A sliding spindle must not turn by more than 0.5°, or the encoder scale it carries will tilt. A 2 mm steel pin stands out sideways from it; design the piece that guides this pin.

Datum: the spindle's axis and the middle of its travel. The pin's centre moves ±6.5 mm along the axis, and its end is 18 mm from the axis. Moving parts occupy the first 9 mm. The frame offers two flat lugs, 2.5 mm behind the axis and open to the rear, each with an M2 thread, at ±4.5 mm along and 22 mm out. A circuit board lies 5 mm in front of the axis, and the frame's wall curves round at 26 mm radius. A spring holds the pin against the front side with about 0.05 N. It runs dry, for years. 50,000 a year.

The further out the pin is guided, the less its play matters. The slot stands 15 to 16.6 mm from the axis, near the pin's end. It is 2.1 mm wide, so the spindle can turn 0.1 / 15.8 rad, or 0.36°. A slot 0.04 mm oversize would use up the 0.5°, and a general tolerance of ±0.1 mm would allow 0.73°. The width is therefore limited to 2.04 to 2.12 mm: the pin still runs free in the narrowest slot, and in the widest the spindle turns 0.12 / 15.8 rad, or 0.44°. The model below is drawn at the nominal 2.1 mm, with the limits noted beside it.

Acetal slides on steel without oil, and moulding gives the slot directly from a slide. The slot is set so that the pin, held forward by the spring, runs exactly on the axis's level. It is 16.1 mm long, which leaves the pin 0.5 mm at each end; the slot is never the stop.

The piece is an angle, 1.6 mm thick throughout so that it cools evenly. The upright is 22 mm long and ends 1.5 mm short of the board. The foot lies against the lugs from behind, with two 2.4 mm holes for the screws and rounded corners that clear the curved wall.

The part in FreeCAD (millimetres):

```python
"""Guide plate. An angle whose slot keeps the guide pin, and so the scale, from turning

The spindle's axis runs along x at y = 0, z = 10, and x = 0 is the middle of its travel.
The pin points to -y, and +z is the front.
"""

import math

import FreeCAD as App
import Part
from FreeCAD import Vector

CASE_R = 29
AXIS_Z = 10
FINE_DRAFT = 0.6
LUG_Z = 7.5
PLATE_SCREW_X, PLATE_SCREW_Y = 4.5, -22
PLATE_Y, PLATE_L, PLATE_T, PLATE_TOP_Z, PLATE_SLOT = -15, 22, 1.6, 13.5, 2.1  # limits of the slot's width: 2.04 to 2.12
M2_CLEAR = 2.4
STROKE = 13  # 12.7 measured, with some overtravel
PIN_D = 2
PLATE_SCREWS = [(i * PLATE_SCREW_X, PLATE_SCREW_Y) for i in (1, -1)]


def guide_slot():
    z = AXIS_Z + (PIN_D - PLATE_SLOT) / 2  # the pin runs on the front side
    x, r = (STROKE + 1) / 2, PLATE_SLOT / 2
    outline = [
        Part.LineSegment(Vector(-x, 0, z - r), Vector(x, 0, z - r)),
        Part.Arc(Vector(x, 0, z - r), Vector(x + r, 0, z), Vector(x, 0, z + r)),
        Part.LineSegment(Vector(x, 0, z + r), Vector(-x, 0, z + r)),
        Part.Arc(Vector(-x, 0, z + r), Vector(-x - r, 0, z), Vector(-x, 0, z - r)),
    ]
    wire = Part.Wire([c.toShape() for c in outline])
    return Part.Face(wire).extrude(Vector(0, -CASE_R, 0))


foot, slot = LUG_Z - PLATE_T, guide_slot()
foot_l = PLATE_Y - PLATE_SCREW_Y + 2.6

plate_w, plate_end = 2 * PLATE_SCREW_X + 5, PLATE_Y - foot_l
plate = Part.makeBox(plate_w, foot_l, PLATE_T, Vector(-plate_w / 2, plate_end, foot))
corners = [
    e for e in plate.Edges
    if e.BoundBox.ZLength > PLATE_T / 2 and e.BoundBox.YMax < plate_end + 0.01
]
plate = plate.makeFillet(2.4, corners)
for x, y in PLATE_SCREWS:
    plate = plate.cut(Part.makeCylinder(M2_CLEAR / 2, PLATE_T + 2, Vector(x, y, foot - 1)))

wall = Part.makeBox(PLATE_L, PLATE_T, PLATE_T, Vector(-PLATE_L / 2, PLATE_Y - PLATE_T, foot))

# the wedge narrows along its y, which is then turned up to z
height = PLATE_TOP_Z - LUG_Z
inset = height * math.tan(math.radians(FINE_DRAFT))
x, y = PLATE_L / 2, PLATE_T / 2
upright = Part.makeWedge(
    -x, 0, -y, -y + inset, -x + inset,
    x, height, y, y - inset, x - inset,
)
upright.rotate(Vector(0, 0, 0), Vector(1, 0, 0), 90)
upright.translate(Vector(0, PLATE_Y - PLATE_T / 2, LUG_Z))

result = plate.fuse(wall).fuse(upright).cut(slot).removeSplitter()
Part.show(result)
```
